- Holds the shaft bearings of a submerged slurry pump, and carries its oil motor.
- Datum: the top face of the pump's cover; heights run upward.
- Cover: a 70 mm bore, 10.5 deep, and four M8 threads on a 106 circle at 45°.
- Shaft: two 6205 bearings (52 outside, 15 wide) side by side, from 19 to 49. Above them its head is 32 across, up to 79.
- Shaft seal: a fixed ring 45 across and 7 wide, from 8 to 15. Below it the turning part, 44 across, runs in oil, which must be filled from outside.
- Motor: SAE A, its face at 88; pilot 82.55, 6 long; two M10 screws 106.4 apart.
- 37 N m at 2,200 rpm; 10 m of water outside. 30 a year.

Bearings, seal, cover and motor must share one axis, so this is one turned piece, 130 across, with all its seats cut round that axis. Aluminium 6061-T6 keeps weight off the end of the machine. The load is small: 37 / (4 × 0.053) = 175 N at each cover screw.

A 70 mm spigot, 10 long, centres it in the cover. From below come a 56 mm oil room, the 45 mm seat for the seal ring, and a 38 mm shoulder. From above, the 52 mm bore takes both bearings against that shoulder, and a circlip groove at 49 holds them.

The top has the 82.55 pilot bore, 7 deep. O-ring grooves in spigot and pilot bore keep the water out. The cover screws sit 30 mm deep in counterbores, so that M8 x 70 screws reach 12 mm into the cover. The M10 threads lie between them. An M8 x 1 filler hole in the side leads to the oil room. Its 7 mm drill stops 38 mm deep from the outside, 1 mm past the oil room's wall. Run on to the axis, it would cut a notch 2.5 mm high into the 7 mm seat of the seal ring, where oil could get past; stopped there, it opens into the oil room and leaves the seat whole.

The model, in FreeCAD:

```python
"""Bearing housing. The top face of the pump's cover is at z = 102 here."""

import math
import FreeCAD as App
import Part
from FreeCAD import Vector

PITCHES = {3: 0.5, 4: 0.7, 5: 0.8, 6: 1, 8: 1.25, 10: 1.5, 12: 1.75, 16: 2}  # ISO coarse threads
CLEAR = {3: 3.4, 4: 4.5, 5: 5.5, 6: 6.6, 8: 9, 10: 11, 12: 13}
SAE_PILOT, SAE_BOLTS = 82.55, 106.4  # SAE A two-bolt flange
VOLUTE_H = 92
COVER_T = 10
SEAT_D, SEAT_T, SEAT_ZS, OIL_ROOM_D = 45, 7, (77, 110), 56
PUMP_BEARING, PUMP_BEARING_Z = (25, 52, 15), 121  # 6205
HOUSING_D, HOUSING_SPIGOT, HOUSING_TOP, HOUSING_PCD, HOUSING_SEAT, OIL_PLUG_Z = 130, 70, 190, 106, 160, 109
PILOT_RING_Z = HOUSING_TOP - 3.4
COVER_TOP, CIRCLIP_Z = VOLUTE_H + COVER_T, PUMP_BEARING_Z + 2 * PUMP_BEARING[2]


def polar(r, angle):
    return r * math.cos(math.radians(angle)), r * math.sin(math.radians(angle))


def circle_of(pcd, count, start=0):
    return [polar(pcd / 2, start + 360 * k / count) for k in range(count)]


def half_section(*points):
    """The section of a round piece, from (radius, height) corners."""
    corners = [Vector(r, 0, z) for r, z in points]
    return Part.Face(Part.makePolygon(corners + corners[:1]))


def tapped(d, depth, pitch=None):
    """A blind tapped hole below z = 0, with the run-out and the point of its drill."""
    pitch = pitch or PITCHES[d]
    core, end = round(d - pitch + 0.01, 1) / 2, depth + 2.5 * pitch
    section = half_section((0, 0), (0, -end - 0.6 * core), (core, -end), (core, -depth), (d / 2, -depth), (d / 2, 0))
    return section.revolve(Vector(0, 0, 0), Vector(0, 0, 1), 360)


def rod_between(a, b, d):
    return Part.makeCylinder(d / 2, math.dist(a, b), Vector(*a), Vector(*b) - Vector(*a))


def ring_groove(d, z, cord):
    """Corners, upward, of the groove for an O-ring on a spigot."""
    return [(d / 2, z - 0.7 * cord), (d / 2 - 0.8 * cord, z - 0.7 * cord), (d / 2 - 0.8 * cord, z + 0.7 * cord), (d / 2, z + 0.7 * cord)]


HOUSING_RING_Z = 97

spigot, seat, top = HOUSING_SPIGOT / 2 - 0.03, PUMP_BEARING[1] / 2, HOUSING_TOP
section = half_section(
    (OIL_ROOM_D / 2, VOLUTE_H), (spigot - 0.6, VOLUTE_H), (spigot, VOLUTE_H + 1), *ring_groove(2 * spigot, HOUSING_RING_Z, 2), (spigot, COVER_TOP), (HOUSING_D / 2, COVER_TOP),
    (HOUSING_D / 2, top - 1), (HOUSING_D / 2 - 1, top), (SAE_PILOT / 2 + 0.5, top), (SAE_PILOT / 2, top - 0.5), *[(SAE_PILOT - r, z) for r, z in ring_groove(SAE_PILOT, PILOT_RING_Z, 1.5)[::-1]],
    (SAE_PILOT / 2, top - 7), (seat + 2, top - 7), (seat + 2, CIRCLIP_Z + 8), (seat, CIRCLIP_Z + 6),
    (seat, CIRCLIP_Z + 2.15), (seat + 1.5, CIRCLIP_Z + 2.15), (seat + 1.5, CIRCLIP_Z), (seat, CIRCLIP_Z), (seat, PUMP_BEARING_Z), (19, PUMP_BEARING_Z), (19, SEAT_ZS[1] + SEAT_T),
    (SEAT_D / 2, SEAT_ZS[1] + SEAT_T), (SEAT_D / 2, SEAT_ZS[1] + 0.5), (SEAT_D / 2 + 0.5, SEAT_ZS[1]), (OIL_ROOM_D / 2, SEAT_ZS[1]))
housing = section.revolve(Vector(0, 0, 0), Vector(0, 0, 1), 360)

for x, y in circle_of(HOUSING_PCD, 4, 45):
    housing = housing.cut(Part.makeCylinder(CLEAR[8] / 2, top - COVER_TOP, Vector(x, y, COVER_TOP)))
    housing = housing.cut(Part.makeCylinder(15 / 2, top - HOUSING_SEAT, Vector(x, y, HOUSING_SEAT)))
for x, y in circle_of(SAE_BOLTS, 2):
    housing = housing.cut(tapped(10, 19).translated(Vector(x, y, top)))
outside = -HOUSING_D / 2 - 1
housing = housing.cut(rod_between((0, outside, OIL_PLUG_Z), (0, 12 - HOUSING_D / 2, OIL_PLUG_Z), 8))  # oil filler
housing = housing.cut(rod_between((0, outside, OIL_PLUG_Z), (0, 1 - OIL_ROOM_D / 2, OIL_PLUG_Z), 7))  # stops short of the seal ring's seat

result = housing.removeSplitter()
Part.show(result)
```
